The booms of a palletizing robot get a coloured band that takes the knocks and can be changed when it is dented; two pieces close round each boom, 480 a year for the two booms. The boom is a steel box 140 mm deep and 160 wide with 10 mm outer corner radii, and has M5 threads in its two 160 mm wide faces, in pairs 20 mm either side of their middle and 220 mm apart along the boom. It is welded from two halves, and the seams run along the middle of these two faces. The band should cover about 400 mm, from 115 mm beyond one pair to 60 beyond the other, and stand out less than 5 mm, screw heads included, since another boom passes close by.

The band carries nothing, so I keep it thin: 1.5 mm DC01 sheet, laser-cut, bent and powder-coated. Each piece is a channel 395 mm long that wraps half the boom.

Its inner bend radius is 10 mm, the same as the boom's corners, so the sheet can lie flat on three faces and then stands out only by its own thickness, or 4.3 mm with the screw heads. The flanges stop 6 mm short of the middle. Two pieces then leave a 12 mm slit and can't push each other off the box. The slit is for the boom's weld seam, a bead some 8 mm wide and 1 to 2 high, which has 2 mm free on either side. With a slit of only 1 mm, the bead would reach 3.5 mm under both edges and hold them off the face.

Four holes of 6.6 mm take the M5 screws. The 1.6 mm of play absorbs the tolerance of two bends and of a welded box. With its own screws in each flange, either half comes off without the other.

The model, in FreeCAD:

```python
"""Boom guard. Half of the blue sleeve round a boom."""

import math
import FreeCAD as App
import Part
from FreeCAD import Vector


def pair(half, middle=0):
    return middle - half, middle + half


CLEAR = {3: 3.4, 4: 4.5, 5: 5.5, 6: 6.6, 8: 9, 10: 11, 12: 13.5, 16: 17.5, 20: 22}  # ISO 273
BOOM = 1170
SEAM_GAP = 6  # from a flange's edge to the middle of the boom's face, clear of the weld bead
BOOM_DEPTH, BOOM_W, WALL, WALL_R = 140, 160, 5, 5
GUARD_L = 395
GUARD_T = 1.5
FRONT_GUARD = 415
GUARD_SCREWS, GUARD_SCREW_Y = pair(110, FRONT_GUARD + GUARD_L - BOOM / 2), 20  # even about the front boom's middle


def channel(half, bottom, top, r):
    """Edges of a U in the YZ plane, open at the top, with corners of radius r."""
    y, z = half - r, bottom + r
    d = r * math.sqrt(0.5)
    return [
        Part.LineSegment(Vector(0, -half, top), Vector(0, -half, z)).toShape(),
        Part.Arc(Vector(0, -half, z), Vector(0, -y - d, z - d), Vector(0, -y, bottom)).toShape(),
        Part.LineSegment(Vector(0, -y, bottom), Vector(0, y, bottom)).toShape(),
        Part.Arc(Vector(0, y, bottom), Vector(0, y + d, z - d), Vector(0, half, z)).toShape(),
        Part.LineSegment(Vector(0, half, z), Vector(0, half, top)).toShape(),
    ]


half, r = BOOM_DEPTH / 2 + GUARD_T, WALL + WALL_R
height = BOOM_W / 2 + GUARD_T - SEAM_GAP

outer = channel(half, 0, height, r + GUARD_T)
inner = channel(half - GUARD_T, GUARD_T, height, r)
left, right = [
    Part.LineSegment(Vector(0, side * half, height), Vector(0, side * (half - GUARD_T), height)).toShape()
    for side in (-1, 1)
]
profile = Part.Face(Part.Wire(outer + [right] + inner[::-1] + [left]))
guard = profile.extrude(Vector(GUARD_L, 0, 0))

# each screw hole runs through both flanges
for x in GUARD_SCREWS:
    start = Vector(x, -half - 1, height - GUARD_SCREW_Y + SEAM_GAP)
    guard = guard.cut(Part.makeCylinder(CLEAR[6] / 2, 2 * half + 2, start, Vector(0, 1, 0)))

result = guard
Part.show(result)
```
